A ride's seat frame bolts to the flange of a robot arm, and something must bring the two into line before the screws go in.

Both faces have a round recess on the common axis, with a 1 mm chamfer at its mouth:
- in the flange, 125 mm in diameter and 8 mm deep;
- in the frame's plate, 125 mm in diameter and 8.5 mm deep, with a 100 mm hole through its middle that should stay open.

A 12 mm pin in the flange, 100 mm off the axis, sets the angle. The faces must close fully on each other. Screws carry the load by friction, but if they slip, this piece has to take 500 kg at 2 g, about 10 kN across the axis. The frame is taken off for service, so it must come apart by hand. 25 are made a year.

Two facing recesses ask for a loose ring that fits both. I turn it from C45 tube and blacken it.

Its outside is 124.84 mm, which leaves 0.16 mm of play in each recess, so 0.32 mm between flange and frame: close enough to line up the M12 screws in their 13.5 mm holes, and loose enough to part by hand. It is 16 mm long against 16.5 mm of depth, so it never holds the faces apart.

The chamfers and the 0.5 mm of end play leave at least 5.5 mm of its length to bear in either recess. If the screws slip, 10 kN on 125 × 5.5 mm is only 15 MPa. The bore is 104 mm, a little wider than the plate's hole, so nothing narrows the passage, and the wall is still 10 mm. Chamfers of 1 mm on both outer edges help it in.

The part in build123d (millimetres):

```python
"""Centring ring."""

import math
from build123d import *

TAP_DRILL = {3: 2.5, 4: 3.3, 5: 4.2, 6: 5, 8: 6.8, 10: 8.5, 12: 10.2, 16: 14, 20: 17.5}


def sin(angle):
    return math.sin(math.radians(angle))


def cos(angle):
    return math.cos(math.radians(angle))


SPIGOT_PLAY = 0.16
TOOL_CENTRE = (125, 8)
CENTRING_SECTION = [(52, -8, -0.5), ((TOOL_CENTRE[0] - SPIGOT_PLAY) / 2, -8, -1), ((TOOL_CENTRE[0] - SPIGOT_PLAY) / 2, 8, -1), (52, 8, -0.5)]


def outline(corners):
    """The lines and arcs round a list of corners, each as (start, end, a point between or None)."""
    turns = []
    for k, corner in enumerate(corners):
        here, size = Vector(corner[:2]), corner[2] if len(corner) > 2 else 0
        back, ahead = ((Vector(corners[i % len(corners)][:2]) - here).normalized() for i in (k - 1, k + 1))
        half = back.get_angle(ahead) / 2
        leg = size * cos(half) / sin(half) if size > 0 else -size
        between = here + (back + ahead).normalized() * (size / sin(half) - size) if size > 0 else None
        turns.append((here + back * leg, here + ahead * leg, between))
    sides = [(a[1], b[0], None) for a, b in zip(turns, turns[1:] + turns[:1])]
    return [s for pair in zip(turns, sides) for s in pair if (s[0] - s[1]).length > 1e-6]


def sketch(segments):
    return Face(Wire([Edge.make_three_point_arc(a, between, b) if between else Edge.make_line(a, b) for a, b, between in segments]))


def polygon(corners):
    return sketch(outline(corners))


def turn(corners, at=Plane.XY, mode=Mode.ADD):
    """Revolves a half section of (radius, height) corners about a plane's normal."""
    return revolve(Plane(at.origin, at.x_dir, -at.y_dir) * polygon(corners), Axis(at.origin, at.z_dir), mode=mode)


def hole_shape(holes):
    core = TAP_DRILL[holes.d] / 2 if holes.thread else holes.d / 2
    mouth = [(0, holes.seat[1]), (holes.seat[0] / 2, holes.seat[1]), (holes.seat[0] / 2, 0)] if holes.seat else [(0, 0)]
    thread = [(holes.d / 2, -holes.thread), (core, -holes.thread)] if holes.thread else []
    floor = [(0, -holes.depth)] if holes.d > 25 else [(core / 2, -holes.depth), (0, -holes.depth - 0.3 * core)] if holes.ream else [(0, -holes.depth - 0.6 * core)]
    return Solid.revolve(Plane.XZ * polygon([*mouth, (holes.d / 2, 0), *thread, (core, -holes.depth), *floor]), 360, Axis.Z)


def drill(*patterns):
    add([mouth.location * tool for holes in patterns for tool in [hole_shape(holes)] for mouth in holes.mouths], mode=Mode.SUBTRACT)


def turned(corners, *patterns):
    with BuildPart() as piece:
        turn(corners)
        if patterns:
            drill(*patterns)
    return piece.part


result = turned(CENTRING_SECTION)
```
